Before a small motor is welded to its frame, something must bring the two into line; this part does that and then stays inside. The datum is the frame's outer face, which has a reamed Ø4 hole through 1.2 mm of steel, chamfered 0.2 mm at its mouth. The motor can's floor, 0.5 mm thick, lies on that face.

The floor has five notches, 72° apart, each 1.44 mm wide with a round end reaching 6.42 mm from the axis. Between the notches, magnetic claws stand round a Ø8 bore. A coil former lies on the floor, 0.5 mm above the datum, and a rotor of Ø6.2 and more turns 0.7 mm above it. An M3 screw runs through the middle. The part must not carry flux between the claws. It bears only handling forces. We need 30,000 a year.

Brass is non-magnetic, and soft enough to draw a collar from thin sheet. A progressive die pierces the pilot, extrudes the collar and blanks the outline.

The collar is Ø3.98 outside and 0.7 mm high, and drops into the Ø4 hole. Its bore of Ø3.58 leaves 0.29 mm round the screw. The hole's chamfer makes room for the small radius that drawing leaves at the collar's root, so the plate lies flat on the frame. Five arms, 1.4 mm wide, reach 6.4 mm from the axis and lie in the can's notches with 0.02 mm a side, so they take the can's position from the same notches that are pierced with its floor.

The hub is Ø7.4 and stays 0.3 mm inside the claws. At 0.4 mm the sheet is thinner than the can's floor, so the coil former rests on the floor and not on the plate, and the rotor passes 0.3 mm above.

CAD program (build123d, mm):

```python
"""Centring plate. It lies in the motor can's floor, under the coil former, with its collar in the frame's hole."""

from build123d import *

MOTOR_SEAT_D = 4  # the screw passes here, and the centring plate pilots the motor in it
CLAWS = 5
STEP_ANGLE = 360 / (4 * CLAWS)
CAN_CLAW_ANGLE = STEP_ANGLE / 2  # where the can's first claw stands
KEY_D, KEY_R = 1.4, 5.7  # width of the arms, and centre of their round ends; each lies in a notch between two claws
KEY_ANGLES = [CAN_CLAW_ANGLE + (k + 0.5) * 360 / CLAWS for k in range(CLAWS)]
CENTRING_D, CENTRING_T = 7.4, 0.4
CENTRING_COLLAR_D, CENTRING_COLLAR_H = MOTOR_SEAT_D - 0.02, 0.7
CENTRING_BORE_D = CENTRING_COLLAR_D - CENTRING_T

with BuildPart() as plate:
    with BuildSketch():
        Circle(CENTRING_D / 2)
        with PolarLocations(0, CLAWS, KEY_ANGLES[0]):
            SlotCenterPoint((KEY_R / 2, 0), (KEY_R, 0), KEY_D)
    extrude(amount=CENTRING_T)
    Cylinder(CENTRING_COLLAR_D / 2, CENTRING_COLLAR_H, align=(Align.CENTER, Align.CENTER, Align.MAX))
    Hole(CENTRING_BORE_D / 2)

result = plate.part
```
